Housing of a guided air slide: it is cylinder, guide and mounting in one. Origin on the cylinder axis in the front face; y runs rearward, z up.
- 32 mm piston, 10.3 bar. Its seals, 32.6 mm free, enter from the front.
- Caps at both ends, each held by a 33 mm bore circlip; up to 2.7 kN outward. They fill the bore to y 10.2 and from y 69.2; the rear one's 28 mm neck reaches forward to y 60.4.
- Piston seals stay between y 16.2 and 55.1; the stops give 0.7 mm more.
- Four guide sleeves, 22.28 x 25.4 mm long, at x ±36.5, flush with both ends; 79.4 mm overall.
- Base screws on a 42.8 mm square, first pair at y 20.7: 1/4 inch from above or 5/16-18 from below. Two 1/4 inch dowels, 42.8 mm apart.
- 1/4-20 fixings, rear and left.
- 1/8 NPT air, top or right.
- Switches with a 1/4 inch 60° dovetail, on top.
- At most 115 mm wide. 1,500 a year.

Three parallel bores and holes on six faces call for milling from 6061-T6 bar. All bores run through and are made in one set-up. The cylinder is honed to 32.03 mm, because hard anodising closes it by 0.025.

The base screws pass between the bores. A 6.6 mm hole is both the 5/16-18 tap drill and clearance for 1/4 inch; it leaves 2.1 mm to the cylinder and 0.7 to the sleeve bore. Another 3.2 mm outside the sleeves gives a width of 101.6 mm.

Each cap seat is a 33 mm mouth with a 20° cone, so 32.6 mm seals pass the circlip groove untouched and are then led in.

The top ports sit 12.7 mm off centre. On the centreline their floor, 14.65 mm above the axis, would break into the bore; here 0.8 mm remains. Cross drillings feed the side ports. Air enters the bore at y 11.5 and 57.4, beyond the seals' travel. The front opening has a 14° ramp, so seals cross it unharmed at assembly.

The part in build123d (millimetres):

```python
"""Block."""

import math
from collections import namedtuple
from build123d import *

Thread = namedtuple("Thread", "d pitch drill")
UNC_1_4 = Thread(6.35, 1.27, 5.1)  # 1/4-20 UNC-2B
UNC_5_16 = Thread(7.94, 1.411, 6.6)  # 5/16-18 UNC; its tap drill clears a 1/4 inch screw
NPT_1_8 = Thread(10.29, 0.941, 8.8)
DRILL_POINT = 140
RUN_OUT = 3  # drilled beyond a blind thread
SINK = 0.3  # countersink beyond a thread's major diameter, a side
EDGE = 0.3  # broken edges
LEAD = 0.5  # lead-in of the sleeve bores
BORE = 32  # H8, once it is hard anodised and polished
HONED_D = BORE + 0.03  # the cylinder before its coat, H7
SHAFT_PITCH = 73
SHAFT_X = (-SHAFT_PITCH / 2, SHAFT_PITCH / 2)
BLOCK_W, BLOCK_L, BLOCK_H = 101.6, 79.4, 50.8
MOUNT_PITCH, MOUNT_FRONT = 42.8, 20.7
MOUNT_CBORE_D, MOUNT_CBORE_DEPTH = 10.3, 6.6  # for 1/4 inch socket screws
MOUNT_TAP_DEPTH = 12.7  # 5/16-18 from below
MOUNT_AT = [(side * MOUNT_PITCH / 2, MOUNT_FRONT + row * MOUNT_PITCH) for row in (0, 1) for side in (-1, 1)]
BLOCK_DOWEL_Y = MOUNT_FRONT + MOUNT_PITCH / 2  # a dowel hole and slot in the underside
FIX_RISE, FIX_DEPTH, FIX_SIDE_PITCH = 35, 11, 38.1  # 1/4-20 holes in the rear face and the left side
FIX_REAR_AT = [(x, up * FIX_RISE / 2) for x in SHAFT_X for up in (-1, 1)]
FIX_SIDE_AT = [((BLOCK_L + along * FIX_SIDE_PITCH) / 2, up * FIX_RISE / 2) for along in (-1, 1) for up in (-1, 1)]
GROOVE_X, STEP_W, STEP_DEPTH, GROOVE_W, GROOVE_DEPTH = -5.7, 10, 1.8, 4.8, 5.6  # sensor groove
DOVETAIL_W, DOVETAIL_ANGLE = 6.6, 60  # its undercut, for switches with a 1/4 inch 60 degree dovetail
PORT_X, PORT_Y = 12.7, (12.7, 54.8)  # retract port, extend port
NPT_HAND_TIGHT, PIPE_TAP_PROJECTION = 4.1, 5.2  # L1, and how far the short pipe tap's tip stands through its ring gauge
PORT_THREAD = NPT_HAND_TIGHT + PIPE_TAP_PROJECTION  # at gauge size; a lead of two threads leaves 7.4 of full thread for L1 + L3 = 6.92
PORT_DEPTH = 10.75
SIDE_PORT_Z = BLOCK_H / 2 - 7
PASSAGE_D = 3  # air drillings
PASSAGE_Y = (PORT_Y[0] - 1.2, PORT_Y[1] + 2.6)  # both stay clear of the piston seals when the bumpers give
CROSS_Z, PASSAGE_END_Z = BLOCK_H / 2 - 9.1, 6
SCALLOP_D, SCALLOP_AT, SCALLOP_L, SCALLOP_RAMP = 18, 9.8, 4.9, 14
SCALLOP_OFFSET = (HONED_D - SCALLOP_D) / 2 + SCALLOP_L * math.tan(math.radians(SCALLOP_RAMP))
SCALLOP_TURN = math.acos(PORT_X / (BORE / 2))
SCALLOP_X, SCALLOP_Z = SCALLOP_OFFSET * math.cos(SCALLOP_TURN), SCALLOP_OFFSET * math.sin(SCALLOP_TURN)
SEAT_D, SEAT_DEPTH, SEAT_CONE = 33, 5, 20  # the cone leads the seals into the bore, and stops the cap
RING_AT, RING_SLOT, RING_GROOVE_D = 2.6, 1.3, 34.7  # groove to DIN 472 for a 33 bore
DOWEL_D, DOWEL_DEPTH, DOWEL_PITCH, DOWEL_SLOT_L = 6.35, 6.4, 42.8, 7.9  # for 1/4 inch dowels
DOWEL_DRILL, DOWEL_DRILL_DEPTH = 6.2, 7
SLEEVE_OD = 22.23


def point_length(d):
    """Length of a drill's point."""
    return d / 2 / math.tan(math.radians(DRILL_POINT / 2))


def on_cone(d):
    """The corner (diameter, depth) at which a cap seat's cone has that diameter."""
    return d, SEAT_DEPTH + (SEAT_D - d) / 2 / math.tan(math.radians(SEAT_CONE))


def turned(outline):
    """A solid of revolution about z from (diameter, z) corners."""
    with BuildPart(mode=Mode.PRIVATE) as solid:
        with BuildSketch(Plane.XZ):
            Polygon(*[(d / 2, z) for d, z in outline], align=None)
        revolve(axis=Axis.Z)
    return solid.part


def tapped_hole(thread, depth, drilled=None, flat=False):
    """A countersunk tapped hole, from z = 0 downward."""
    drilled = drilled or depth + RUN_OUT
    tip = drilled + (0 if flat else point_length(thread.drill))
    return turned([(0, 0), (thread.d + 2 * SINK, 0), (thread.d, -SINK), (thread.d, -depth), (thread.drill, -depth), (thread.drill, -drilled), (0, -tip)])


def recess(d, depth, lead=EDGE):
    """A flat-bottomed hole with a chamfered mouth, from z = 0 downward."""
    return turned([(0, 0), (d + 2 * lead, 0), (d, -lead), (d, -depth), (0, -depth)])


def dowel_hole():
    """A reamed blind hole for a 1/4 inch dowel, from z = 0 downward."""
    return turned([(0, 0), (DOWEL_D + 2 * EDGE, 0), (DOWEL_D, -EDGE), (DOWEL_D, -DOWEL_DEPTH), (DOWEL_DRILL, -DOWEL_DEPTH),
                   (DOWEL_DRILL, -DOWEL_DRILL_DEPTH), (0, -DOWEL_DRILL_DEPTH - point_length(DOWEL_DRILL))])


def sink(tool, points, normal):
    """Cuts a hole's shape at each point of the face with that outward normal."""
    with Locations(*[Plane(point, z_dir=normal) for point in points]):
        add(tool, mode=Mode.SUBTRACT)


top, side = BLOCK_H / 2, BLOCK_W / 2
with BuildPart() as block:
    with BuildSketch(Plane.XZ) as section:
        Rectangle(BLOCK_W, BLOCK_H)
        chamfer(section.vertices(), EDGE)
    extrude(amount=-BLOCK_L)
    chamfer(block.faces().filter_by(Plane.XZ).edges(), EDGE)

    # Sensor groove
    undercut = (DOVETAIL_W - GROOVE_W) / 2 * math.tan(math.radians(DOVETAIL_ANGLE))
    with BuildSketch(Plane.XZ):
        with Locations((GROOVE_X, top)):
            Rectangle(STEP_W, STEP_DEPTH, align=(Align.CENTER, Align.MAX))
            Rectangle(GROOVE_W, GROOVE_DEPTH, align=(Align.CENTER, Align.MAX))
        with Locations((GROOVE_X, top - GROOVE_DEPTH)):
            Trapezoid(DOVETAIL_W, undercut, DOVETAIL_ANGLE, align=(Align.CENTER, Align.MIN))
    extrude(amount=-BLOCK_L, mode=Mode.SUBTRACT)

    # Cylinder and guide bores; each runs right through, so that both of its ends are bored in line
    with BuildSketch(Plane.XZ):
        Circle(HONED_D / 2)
        with Locations(*[(x, 0) for x in SHAFT_X]):
            Circle(SLEEVE_OD / 2)
    extrude(amount=-BLOCK_L, mode=Mode.SUBTRACT)
    seat = turned([(0, 0), (SEAT_D + 2 * EDGE, 0), (SEAT_D, EDGE), (SEAT_D, RING_AT), (RING_GROOVE_D, RING_AT),
                   (RING_GROOVE_D, RING_AT + RING_SLOT), (SEAT_D, RING_AT + RING_SLOT), on_cone(SEAT_D), on_cone(0)])
    for y, out in ((0, -1), (BLOCK_L, 1)):
        sink(seat, [(0, y, 0)], (0, -out, 0))
        sink(recess(SLEEVE_OD, 2 * LEAD, LEAD), [(x, y, 0) for x in SHAFT_X], (0, out, 0))

    # Mounting holes: through from the top
    sink(recess(MOUNT_CBORE_D, MOUNT_CBORE_DEPTH), [(x, y, top) for x, y in MOUNT_AT], (0, 0, 1))
    sink(tapped_hole(UNC_5_16, MOUNT_TAP_DEPTH, BLOCK_H), [(x, y, -top) for x, y in MOUNT_AT], (0, 0, -1))
    sink(tapped_hole(UNC_1_4, FIX_DEPTH), [(x, BLOCK_L, z) for x, z in FIX_REAR_AT], (0, 1, 0))
    sink(tapped_hole(UNC_1_4, FIX_DEPTH), [(-side, y, z) for y, z in FIX_SIDE_AT], (-1, 0, 0))

    # Dowel hole and slot in the underside
    sink(dowel_hole(), [(-DOWEL_PITCH / 2, BLOCK_DOWEL_Y, -top)], (0, 0, -1))
    with BuildSketch(Plane.XY.offset(-top)):
        with Locations((DOWEL_PITCH / 2, BLOCK_DOWEL_Y)):
            SlotOverall(DOWEL_SLOT_L, DOWEL_D)
    extrude(amount=DOWEL_DEPTH, mode=Mode.SUBTRACT)
    chamfer(block.edges(Select.LAST).group_by(Axis.Z)[0], EDGE)

    # 1/8 NPT ports: each side port is cross-drilled to a top port, which is drilled down to the bore
    port = tapped_hole(NPT_1_8, PORT_THREAD, PORT_DEPTH, flat=True)
    sink(port, [(PORT_X, y, top) for y in PORT_Y], (0, 0, 1))
    sink(port, [(side, y, SIDE_PORT_Z) for y in PORT_Y], (1, 0, 0))
    with BuildSketch(Plane.XY.offset(top)):
        with Locations(*[(PORT_X, y) for y in PASSAGE_Y]):
            Circle(PASSAGE_D / 2)
    extrude(amount=PASSAGE_END_Z - top, mode=Mode.SUBTRACT)
    with BuildSketch(Plane.YZ.offset(side)):
        with Locations(*[(y, CROSS_Z) for y in PORT_Y]):
            Circle(PASSAGE_D / 2)
    extrude(amount=PORT_X - side, mode=Mode.SUBTRACT)
    scallop = turned([(0, 0), (SCALLOP_D, 0), (0, SCALLOP_D / 2 / math.tan(math.radians(SCALLOP_RAMP)))])
    sink(scallop, [(SCALLOP_X, SCALLOP_AT, SCALLOP_Z)], (0, 1, 0))

result = block.part
```
